By turning a handwheel, the operator of a welding tractor shifts its column sideways, against about 300 N, and it must stay where it is left. This part joins handwheel and slide.

All distances run from the machined face on the carriage's side. Outside it, a housing offers a 12 mm bore, 30 mm long. The handwheel starts 33 mm out, with a 12 mm bore 25 mm deep and a 4 mm cross hole 41 mm out. Inside, the wall has a pocket 22 mm across and 4.2 mm deep, then a 17 mm passage. The bronze nut, Tr16 × 4 and 24 mm long, travels with its centre from 140 to 210 mm in. About 20 mm in, a chain passes 11 mm above the axis and 13 mm below it. Dust gets in. One per tractor, 300 a year.

A single-start Tr16 × 4 thread has a lead angle of 5.2°, so it locks itself and the slide needs no brake. I turn the screw from 11SMnPb30 on the tailstock and chase the thread; this steel cuts a clean flank, and the load is small.

The thread runs from 125 to 223 mm and covers the nut at both ends of its travel. Both ends are chamfered 2.5 mm, past the root, so the nut starts easily. An 11 mm relief lets the tool run out.

A collar 21 mm across and 4 mm thick sits in the 4.2 mm pocket, between wall and housing. It takes thrust both ways with 0.2 mm of play. Everything inboard of it is 16 mm or less and goes in through the 17 mm passage. The shank is 13 mm, which leaves more than 4 mm to the chain.

The 11.94 mm journal runs on through the housing into the handwheel, where a 4 mm cross hole takes the pin.

The part in CadQuery (millimetres):

```python
"""Cross screw."""

import math
import cadquery as cq

RUN = 0.06
PLAY = 0.2
LEAD_IN = 0.5
TR16 = (16, 4)
TR16_END = 2.5
BOSS_Y = 125
FLANGE = 4
COLUMN_Y = 15
CROSS_RANGE = (0, 70)
CROSS_WHEEL_Y = -158


def lead_thread(body, size, zs):
    """Trapezoidal to ISO 2904, with 0.2 of end play."""
    d, pitch = size
    r = (d - pitch / 2) / 2
    floor, mouth = -(pitch / 4 + 0.25), pitch / 4 + 0.2
    half_width, slope = (pitch / 2 + PLAY / 2) / 2, math.tan(math.radians(15))
    helix = cq.Wire.makeHelix(pitch, pitch, r)
    turn = (
        cq.Workplane("XZ")
        .polyline([
            (r + floor, -half_width - floor * slope),
            (r + mouth, -half_width - mouth * slope),
            (r + mouth, half_width + mouth * slope),
            (r + floor, half_width + floor * slope),
        ])
        .close()
        .sweep(cq.Workplane(obj=helix), isFrenet=True)
    )
    for k in range(math.floor(zs[0] / pitch - 0.45), math.ceil(zs[1] / pitch + 0.45)):
        body = body.cut(turn.translate((0, 0, k * pitch)))
    return body


CROSS_THREAD = (BOSS_Y + COLUMN_Y + CROSS_RANGE[0] - 15, BOSS_Y + COLUMN_Y + CROSS_RANGE[1] + 13)

end, (start, tip) = CROSS_WHEEL_Y + BOSS_Y, CROSS_THREAD
journal = (12 - RUN) / 2
screw = (
    cq.Workplane("XZ")
    .polyline([
        (0, end - 20),
        (journal - LEAD_IN, end - 20),
        (journal, end - 20 + LEAD_IN),
        (journal, 0.1),
        (21 / 2, 0.1),
        (21 / 2, FLANGE + 0.1),
        (13 / 2, FLANGE + 0.1),
        (13 / 2, start - 8),
        (11 / 2, start - 8),
        (11 / 2, start),
        (16 / 2, start + TR16_END),
        (16 / 2, tip - TR16_END),
        (16 / 2 - TR16_END, tip),
        (0, tip),
    ])
    .close()
    .revolve(360, (0, 0, 0), (0, 1, 0))
)
screw = lead_thread(screw, TR16, CROSS_THREAD)
screw = screw.cut(cq.Workplane("YZ", origin=(7, 0, end - 8)).circle(4 / 2).extrude(-14))

result = screw
```
